Job: a removable cover across the end of a low, heavy cart. Behind it are a warning beacon and, at one end of the cart, two drive motors that need cooling air.

From the centre line and the floor:
- Two corner posts carry it. Their faces begin 700 mm out on each side, and their lower ends are at height 198 mm. Each has M8 threads 725 mm out, at heights 225 and 455 mm, which welding may shift by a millimetre.
- The frame's rail crosses above at height 498 mm.
- The beacon stands on the centre line. Its lens is 64 mm in diameter, from 295 to 395 mm high, and sits 13 mm behind the posts' faces. People must see it flash.
- The motors' tails are centred 300 mm out at height 232 mm, and end 49 mm behind the posts' faces.

Nothing may hang lower than 150 mm. We need 120 a year.

The cover spans 1,400 mm between the posts and carries only itself, so 2.5 mm DC01 sheet is enough, about 9 kg. It is laser cut, folded and powder coated. At 1,500 mm wide it laps each post by 50 mm. It reaches from 175 to 495 mm high, just under the rail. A 15 mm lip folded in along the lower edge stiffens the span between the bolts.

The beacon shows through an arch 100 mm wide, from 275 to 435 mm high. That leaves 18 mm beside the lens, so it can also be seen from an angle, while the sheet still guards it from knocks.

Three slots of 200 × 20 mm on each side, centred 265 mm out, lie level with the motors' tails and above them, where warm air rises. The four holes are 11 mm for M8 bolts, to take up the posts' scatter.

The model, in CadQuery:

```python
"""End cover, lying on its outer face: x from the cart's centre line, y up from the floor, z into the cart."""

import cadquery as cq

SIDES = (1, -1)
CLEAR = {4: 4.5, 6: 6.6, 8: 9, 10: 11, 12: 13.5, 16: 17.5, 20: 22}  # clearance holes, ISO 273 medium
POST_BOLT_Y = 725
POST_BOLT_Z = (455, 225)
COVER_T = 2.5
COVER_R = 2.5
COVER_TOP = 495
COVER_LIP = 15  # folded in along the lower edge
END_COVER_H = 320
END_COVER_W = 1500
SLOT_W, SLOT_PITCH, SLOTS = 20, 50, 3
END_SLOT_L = 200
END_SLOT_Z = 315
END_SLOT_Y = 265
ARCH_W, ARCH_H, ARCH_Z = 100, 160, 275

low = COVER_TOP - END_COVER_H

cover = (
    cq.Workplane("YZ")
    .polyline([
        (low, 0),
        (COVER_TOP, 0),
        (COVER_TOP, COVER_T),
        (low + COVER_T, COVER_T),
        (low + COVER_T, COVER_LIP),
        (low, COVER_LIP),
    ])
    .close()
    .extrude(END_COVER_W / 2, both=True)
    .edges(cq.selectors.NearestToPointSelector((0, low + COVER_T, COVER_T)))
    .fillet(COVER_R)
    .edges("|X and <Y and <Z")
    .fillet(COVER_R + COVER_T)
)

slots = (
    cq.Workplane("XY", origin=(0, END_SLOT_Z, 0))
    .rarray(2 * END_SLOT_Y, SLOT_PITCH, 2, SLOTS)
    .slot2D(END_SLOT_L, SLOT_W)
    .extrude(COVER_T)
)

arch = (
    cq.Workplane("XY", origin=(0, ARCH_Z, 0))
    .moveTo(-ARCH_W / 2, 0)
    .lineTo(ARCH_W / 2, 0)
    .lineTo(ARCH_W / 2, ARCH_H - ARCH_W / 2)
    .threePointArc((0, ARCH_H), (-ARCH_W / 2, ARCH_H - ARCH_W / 2))
    .close()
    .extrude(COVER_T)
)

bolt_holes = (
    cq.Workplane("XY")
    .pushPoints([(s * POST_BOLT_Y, z) for s in SIDES for z in POST_BOLT_Z])
    .circle(CLEAR[10] / 2)
    .extrude(COVER_T)
)

result = cover.cut(slots).cut(arch).cut(bolt_holes)
```
